A plate is needed to join a column, two guide rails and an air cylinder in a screwdriving head. x counts from its centre line, z from the lower face of the nose stop.

- Column behind: two vertical slots, 8.2 mm wide, at x = ±20, for M5 slot nuts.
- Rails in front: 15 mm wide, 500 mm long from z = 21, centred at x = ±28. M3 screws every 40 mm, the first 10 mm from the rail's end. The rails must be parallel.
- Nose stop in front: 36 wide, 16 high, two M5 screws at x = ±10, z = 8.
- Cylinder bracket on top at z = 525: M5 screws at x = ±12 and ±36.
- Load: the cylinder pushes or pulls with 207 N, on a line 49 mm in front of the column.
- Carriages 90 mm wide run in front.
- 120 a year, dry workshop.

6061-T6 plate, milled from both sides, with the top end tapped in a jig, then anodised. It measures 90 x 525 mm and is 10 mm thick.

Parallel rails matter most. Lands 1 mm high are left standing between them, 41 mm wide, and both rails butt against their edges. The fitter needs no setting gauge. The lands break off where the column's M5 screws and the dowels sit.

Those screws at x = ±20 lie partly under the rails, so their 5 mm heads sink into 5.5 mm counterbores. Two holes of 7.97 mm take pressed 8 mm dowels that run in the right-hand slot and keep the plate upright.

The cylinder's push tries to tip its bracket about the plate's rear edge. The four end screws sit 5 mm from that edge: 207 x 49 / 5 / 4 = 0.5 kN each. Their threads are 12 mm deep.

CAD program (CadQuery, mm):

```python
"""Back plate."""

import cadquery as cq

BOTH = (-1, 1)
PITCH = {3: 0.5, 4: 0.7, 5: 0.8, 6: 1.0, 8: 1.25}
TAP_DRILL = {3: 2.5, 4: 3.3, 5: 4.2, 6: 5.0, 8: 6.8}
CLEAR = {3: 3.4, 4: 4.5, 5: 5.5, 6: 6.6, 8: 9.0}
COUNTERBORE = {3: (6.2, 3.5), 4: (7.8, 4.5), 5: (9, 5.5), 6: (11, 6.5), 8: (14, 8.5)}
PIN_SEAT = {2.5: 2.48, 3: 2.98, 5: 4.97, 8: 7.97}  # reamed under size, so that an m6 pin is always tight
CELL = 40  # 40 series profile, slot 8
SLOTS = [s * CELL / 2 for s in BOTH]
BACK_W, BACK_T, BACK_Z, BACK_L = 90, 10, 282, 525
BACK_SCREWS = [(x, z) for x in SLOTS for z in (91, 251, 491)]
BACK_TOP_SCREWS = (-36, -12, 12, 36)
BACK_KEYS, RAIL_LANDS, LAND_H = (106, 476), [(22, 82), (115, 242), (260, 467)], 1  # two dowels run in the column's slot, and both rails butt against lands
RAIL_X = 28
RAIL_Z = 303
RAIL_L = 500
RAIL_W = 15
RAIL_HOLES = range(10, RAIL_L, 40)
STOP_H = 16
STOP_SCREWS = (-10, 10)


plate = cq.Workplane("XZ").moveTo(0, BACK_L / 2).rect(BACK_W, BACK_L).extrude(-BACK_T)
for z0, z1 in RAIL_LANDS:
    plate = plate.moveTo(0, (z0 + z1) / 2).rect(2 * RAIL_X - RAIL_W, z1 - z0).extrude(LAND_H)

plate = (
    plate.pushPoints(BACK_SCREWS)
    .cboreHole(CLEAR[5], *COUNTERBORE[5], depth=BACK_T)
    .pushPoints([(SLOTS[1], z) for z in BACK_KEYS])
    .hole(PIN_SEAT[8], BACK_T)
    .pushPoints([(s * RAIL_X, RAIL_Z - BACK_Z + z) for s in BOTH for z in RAIL_HOLES])
    .hole(3, BACK_T)
    .pushPoints([(x, STOP_H / 2) for x in STOP_SCREWS])
    .hole(5, BACK_T)
)

# Blind threads; the drill goes two pitches deeper.
plate = (
    plate.copyWorkplane(cq.Workplane("XY", origin=(0, BACK_T / 2, BACK_L)))
    .pushPoints([(x, 0) for x in BACK_TOP_SCREWS])
    .cboreHole(TAP_DRILL[5], 5, 12, depth=12 + 2 * PITCH[5])
)

result = plate
```
